A laser welding head hangs on a robot's flange by an angle bracket. You design the upright half. Take the middle of its top edge's screw row as y = 0, with y running to the left as seen from the front, and depths from that top edge.

- Behind it is the bracket's other half. Its face is 24 mm high, level with the top edge, and runs from y = −56 to 80. It has five M6 threads 25 mm apart, 7 mm deep from the edge.
- In front is the head's foot, 8 mm thick, from y = −62 to 78 and from 10 mm depth down. Four M6 screws pass through it at y = −55 and 71, at depths of 24 and 74 mm, and are driven from the front.
- Beside the foot, at y = −83 and depths of 42 and 70 mm, the plate offers two free M6 threads, where a holder for the head's hoses and leads can go.

The head weighs about 4 kg, with its centre of gravity some 60 mm in front. Allow 5 g in a hard stop. The plate counts against the robot's payload. 800 a year.

The load is small: 4 kg at 5 g is about 200 N, and at 60 mm it bends the plate with 12 N m. Between the upper screws' counterbores about 116 mm of the 169 mm width is left, and the stress there is about 5 MPa. The screws set the thickness instead.

The head's foot begins 10 mm below the top edge and so covers part of the upper screw row. Those five heads must vanish into the plate. Their counterbores are 6.5 mm deep, and at 11 mm thickness 4.5 mm remains under each head. The same 11 mm gives the head's M6 screws enough thread, tapped right through, so no nuts are needed behind.

The plate is 82 mm high, enough to back the lower screws at 74 mm. On one side it runs on 29 mm past the foot and has two more M6 threads. It is milled from 6061 for low mass, drilled and tapped from one side, and anodised.

CAD program (CadQuery, mm):

```python
"""Back plate. Its top edge is at z = 0, and depths run toward -z. The front looks along -x and lies at x = -55, the rear at x = -44."""

import cadquery as cq

CLEAR = {2.5: 2.9, 3: 3.4, 4: 4.5, 5: 5.5, 6: 6.6, 8: 9, 10: 11, 12: 13.5}  # ISO 273, medium


def grid(xs, ys):
    return tuple((x, y) for y in ys for x in xs)


ADAPTER_T = 14
BACK_REAR, BACK_FRONT, BACK_PLATE = -44, -55, [(-91, 0), (78, 0), (78, 82), (-91, 82)]
ANGLE_SCREWS = grid((-50, -25, 0, 25, 50), [ADAPTER_T / 2])  # on faces that look along -x, spots are y and -z
HEAD_LEFT = -48
HEAD_RIGHT = 64
FOOT_SCREWS = grid((HEAD_LEFT - 7, HEAD_RIGHT + 7), (24, 74))


def make_back_plate():
    front = cq.Plane(origin=(BACK_FRONT, 0, 0), xDir=(0, 1, 0), normal=(-1, 0, 0))
    return (
        cq.Workplane(front)
        .polyline(BACK_PLATE)
        .close()
        .extrude(BACK_FRONT - BACK_REAR)
        .pushPoints(ANGLE_SCREWS)
        .cboreHole(CLEAR[6], 10.5, 6.5)
        .pushPoints([*FOOT_SCREWS, *grid([-83], (42, 70))])
        .hole(6)
    )


result = make_back_plate()
```
